- Forms a recess behind a window in a machine's front door and carries the main switch.
- Datum: middle of the window, on the door's outer face; seen from outside.
- Door: 1.5 mm skin, window 252 x 190 mm. The recess should continue the window's edges.
- Switch axis: 50 mm right, 2 mm down. Its body and earth terminals need a clear opening from 43 mm left to 43 right of the axis, and from 54 below to 35 above.
- Four M4 screws on 100 x 108 mm about that axis clamp switch panel, legend plate and the switch's rear box to the recess floor.
- The knob ends 43 mm in front of that floor. It should stand no more than 25 mm proud of the door.
- The door's earth stud, flange 14 mm, sits on the back, 103 mm left and 83 up.
- Load: about 1 kg of switch, panel and box, 10 N.
- 1,200 a year; chips and dust.

The recess is a shallow box with four folded sides, so it is laser cut and bent from one 1.5 mm sheet of DC01. That matches the door's skin, to which it is welded and with which it is coated.

- **255 x 193 mm outside.** Less two 1.5 mm walls, the inside is 252 x 190 mm, flush with the window's edges.
- **20 mm high.** Its rim meets the back of the door's skin, which puts the floor 20 mm behind the door's face. The knob then stands 43 - 20 = 23 mm proud.
- **Opening 86 x 89 mm,** with 5 mm corner radii. It passes the switch's body and earth terminals and leaves floor all round to clamp on.
- **Four 4.5 mm holes** take the M4 screws.
- **Open corners.** The sides end 3.5 mm short of each corner, so that the four bends don't run into one another.

The earth stud is welded straight to the flat floor, which needs no hole for it.

The part in CadQuery (millimetres):

```python
"""Switch tray.

Origin: middle of the window, on the back of the tray's floor, 21.5 mm behind the door's outer face.
Seen from outside, x points right, y up and z toward the viewer.
"""

import cadquery as cq

CLEARANCE = {4: 4.5, 5: 5.5, 6: 6.6, 8: 9, 10: 11, 12: 13.5}  # ISO 273 holes
DOOR_T = 1.5
WINDOW_X, WINDOW_Z, WINDOW_W, WINDOW_H, RECESS = -247, 539, 252, 190, 20
SWITCH_X = -197
SWITCH_Z = 537
PANEL_HOLES = (100, 108)
SWITCH_CUTOUT = ((-43, 43), (-54, 35))  # behind the panel, for the switch's body and the earth lugs


def channel(across, length, deep, t):
    """Sheet with its two sides along y folded up."""
    inside = (
        cq.Workplane("XY", origin=(0, 0, t))
        .box(across - 2 * t, length, deep - t, centered=(True, True, False))
        .edges("|Y and <Z")
        .fillet(t)
    )
    return (
        cq.Workplane("XY")
        .box(across, length, deep, centered=(True, True, False))
        .edges("|Y and <Z")
        .fillet(2 * t)
        .cut(inside)
    )


def tray(w, h, deep, t):
    """Sheet with four sides folded up, the corners left open."""
    sides = channel(w, h - 4 * t - 1, deep, t)
    ends = channel(h, w - 4 * t - 1, deep, t).rotate((0, 0, 0), (0, 0, 1), 90)
    return sides.union(ends)


def switch_cutout(t, centre=(SWITCH_X - WINDOW_X, SWITCH_Z - WINDOW_Z)):
    (u0, u1), (v0, v1) = SWITCH_CUTOUT
    opening = (
        cq.Workplane("XY", origin=(*centre, 0))
        .center((u0 + u1) / 2, (v0 + v1) / 2)
        .rect(u1 - u0, v1 - v0)
        .extrude(t)
        .edges("|Z")
        .fillet(5)
    )
    holes = (
        cq.Workplane("XY", origin=(*centre, 0))
        .rect(*PANEL_HOLES, forConstruction=True)
        .vertices()
        .circle(CLEARANCE[4] / 2)
        .extrude(t)
    )
    return opening.union(holes)


recess = tray(WINDOW_W + 2 * DOOR_T, WINDOW_H + 2 * DOOR_T, RECESS, DOOR_T)

result = recess.cut(switch_cutout(DOOR_T))
```
